This gear turns the drive wheel's axle in a small floor robot. We need 200,000 a year.

Measure z along the axle from the inner face of the gear case, in mm.
- The driving pinion is acetal, module 1, 10 teeth, 20° pressure angle, profile shift +0.4. Its axis is 20 from the axle's and its teeth run from z 3.8 to 8.
- On the same shaft as the pinion, a worm wheel of radius 8.8 fills z 8 to 12.
- The axle is steel, 3.97 in diameter, with a knurl under the gear that stands 0.1 proud of this. It has a collar whose face is at z 11.8, and the gear must sit against it.
- A fixed bearing bush ends at z 4.

Peak torque at the axle is 0.35 N m, at up to 100 rpm, in grease. The gear must never slip on the axle.

With a 10-tooth pinion at 20 mm, module 1 leaves 30 teeth. Their profile shift is −0.4, which balances the pinion's +0.4 and keeps the centre distance. I mould the gear in PA6, because nylon runs well against an acetal pinion.

The teeth run from z 4.2 to 7.6. That clears the bush by 0.2 mm and the worm wheel by 0.4. Peak torque puts 0.35 / 0.015 = 23 N on a tooth; with a form factor of about 0.3, that is 23 / (3.4 × 1 × 0.3) = 23 MPa, which nylon carries.

Above the teeth only a slim hub, 7.6 mm in diameter, continues past the worm wheel to the collar. It doubles the grip: the bore is 7.6 mm long instead of 3.4. At 3.89 mm it is a press fit on the knurl, with a lead-in at the collar end. A recess leaves a 1.8 mm web between rim and hub, so no thick section sinks in the mould.

The part in CadQuery (millimetres):

```python
"""Final gear."""

import math
import cadquery as cq

DRAFT, FINE_DRAFT = 1, 0.6
LEAD_IN = 0.3


def polar(radius, angle):
    return radius * math.cos(math.radians(angle)), radius * math.sin(math.radians(angle))


def lean(height, draft=DRAFT):
    return height * math.tan(math.radians(draft))


AXLE_D = 3.97
COLLAR_Z = 11.8
FINAL_M = 1
FINAL_TEETH = 30
FINAL_SHIFT = 0.4
BACKLASH = 0.1
FINAL_Z = (4.2, 7.6)


def gear_outline(plan, module, teeth, shift=0, backlash=BACKLASH):
    """Involute teeth of 20 degrees; one points along +x."""
    pitch, pressure = module * teeth / 2, math.radians(20)
    base, tip, root = pitch * math.cos(pressure), pitch + module * (1 + shift), pitch - module * (1.25 - shift)
    thickness, start = module * (math.pi / 2 + 2 * shift * math.tan(pressure)) - backlash / 2, max(base, root)

    def flank(r, tooth, side):
        roll = math.acos(min(base / r, 1))
        half = thickness / pitch / 2 + math.tan(pressure) - pressure - math.tan(roll) + roll
        return polar(r, 360 * tooth / teeth + side * math.degrees(half))

    middle = (start + tip) / 2
    plan = plan.moveTo(*flank(root, 0, -1))
    for k in range(teeth):
        if k:
            plan = plan.lineTo(*flank(root, k, -1))
        if root < base:
            plan = plan.lineTo(*flank(base, k, -1))
        plan = plan.threePointArc(flank(middle, k, -1), flank(tip, k, -1))
        plan = plan.lineTo(*flank(tip, k, 1))
        plan = plan.threePointArc(flank(middle, k, 1), flank(start, k, 1))
        if root < base:
            plan = plan.lineTo(*flank(root, k, 1))
    return plan.close()


def make_final_gear():
    gear = gear_outline(
        cq.Workplane("XY", origin=(0, 0, FINAL_Z[0])), FINAL_M, FINAL_TEETH, -FINAL_SHIFT
    ).extrude(FINAL_Z[1] - FINAL_Z[0])

    # ring-shaped pocket, narrowing towards its floor
    floor = FINAL_Z[0] + 1.8
    draw = lean(FINAL_Z[1] - floor)
    pocket = (
        cq.Workplane("XZ")
        .polyline([(7.6 / 2, FINAL_Z[1]), (23 / 2, FINAL_Z[1]), (23 / 2 - draw, floor), (7.6 / 2 + draw, floor)])
        .close()
        .revolve(360, (0, 0), (0, 1))
    )
    boss = (
        cq.Workplane("XY", origin=(0, 0, FINAL_Z[1]))
        .circle(7.6 / 2)
        .extrude(COLLAR_Z - FINAL_Z[1], taper=FINE_DRAFT)
    )
    gear = gear.cut(pocket).union(boss)

    # axle bore with a lead-in at the collar
    gear = gear.faces(">Z").workplane(origin=(0, 0, COLLAR_Z)).hole(AXLE_D - 0.08)
    return gear.faces(">Z").edges(cq.selectors.RadiusNthSelector(0)).chamfer(LEAD_IN)


result = make_final_gear()
```
